In a servo's gear train this wheel takes the drive of the third stage and passes it to the pinion on which it is fixed. Heights run from that pinion's shoulder, toward its spigot.

- Driving pinion: 10 hardened steel teeth, module 0.4, 20°, shift +0.4; centres 9.3 mm; teeth from -0.5 to 1.9 mm. Reduction 3.6 : 1.
- Spigot: ground, hardened steel, 4.03 mm across, 2 mm long; its 2.03 mm bore runs on a pin and is brought to size after the wheel is pressed on.
- A bush face lies at 2.1 mm, and another gear turns below -0.6 mm.
- The output shaft's collar, 6.6 mm across, stands 11 mm from this wheel's axis.
- Torque: 0.49 N m at stall, both ways, at up to 207 rpm.
- Greased; -10 to 55 °C.

We need 100,000 a year.

Ten teeth at 3.6 : 1 ask for 36. At module 0.4 they would sit at 9.2 mm centres; a shift of -0.14 against the pinion's +0.4 opens that to 9.3 mm. The tip is 15.09 mm across and passes the output collar with 0.16 mm to spare.

At stall the driving tooth presses with about 73 N, mesh losses included, over 1.9 mm of face, which makes about 1,600 MPa of contact pressure. That rules out brass. The wheel is case-hardening steel 16MnCr5, turned, hobbed and hardened to 58 HRC.

It is a plain disc 2 mm thick, as long as the spigot. Its bore is ground to 4.00 mm after hardening, while the wheel is held by its teeth, so bore and teeth stay concentric. The 0.03 mm press alone carries the torque: an estimated 2.3 N m at a friction of 0.1, against 0.49, still to be tested. A 0.3 mm chamfer starts the press.

The model, in CadQuery:

```python
"""Third wheel, drawn the other way up from the brief's heights: z = 0 is the face at 2 mm, and the chamfered face at z = 2 meets the pinion's shoulder."""

from math import acos, cos, pi, radians, sin, tan
import cadquery as cq

PRESSURE_ANGLE = 20
MODULE = 0.4
COUNT = 36
SHIFT = -0.14
THINNING = 0.02  # this gear's share of the backlash
LEAD_IN = 0.3
THIRD_SPIGOT_D = 4
THIRD_WHEEL_FACE = 2


def tooth_outline(module, count, shift, thinning):
    """Involute teeth, the first one centred on +X."""
    angle = radians(PRESSURE_ANGLE)
    tip_r = module * (count + 2 * (1 + shift)) / 2
    root_r = module * (count - 2.5 + 2 * shift) / 2
    base_r = module * count / 2 * cos(angle)
    half_at_base = (pi / 2 + 2 * shift * tan(angle) - thinning / module) / count + tan(angle) - angle
    pitch = 2 * pi / count

    def polar(r, a):
        return r * cos(a), r * sin(a)

    def half(r):
        roll = acos(min(1, base_r / r))
        return half_at_base - tan(roll) + roll

    radii = [base_r + (tip_r - base_r) * (k / 4) ** 1.5 for k in range(5)]
    outline = cq.Workplane("XY").moveTo(*polar(root_r, -half_at_base))
    for k in range(count):
        mid = k * pitch
        rising = [polar(r, mid - half(r)) for r in radii]
        falling = [polar(r, mid + half(r)) for r in reversed(radii)]
        outline = (
            outline
            .lineTo(*rising[0])
            .spline(rising[1:], includeCurrent=True)
            .threePointArc(polar(tip_r, mid), falling[0])
            .spline(falling[1:], includeCurrent=True)
            .lineTo(*polar(root_r, mid + half_at_base))
            .threePointArc(polar(root_r, mid + pitch / 2), polar(root_r, mid + pitch - half_at_base))
        )
    return outline.close()


wheel = (
    tooth_outline(MODULE, COUNT, SHIFT, THINNING)
    .extrude(THIRD_WHEEL_FACE)
    .faces(">Z")
    .workplane(origin=(0, 0, THIRD_WHEEL_FACE))
    .cskHole(THIRD_SPIGOT_D, THIRD_SPIGOT_D + 2 * LEAD_IN, 90)
)

result = wheel
```
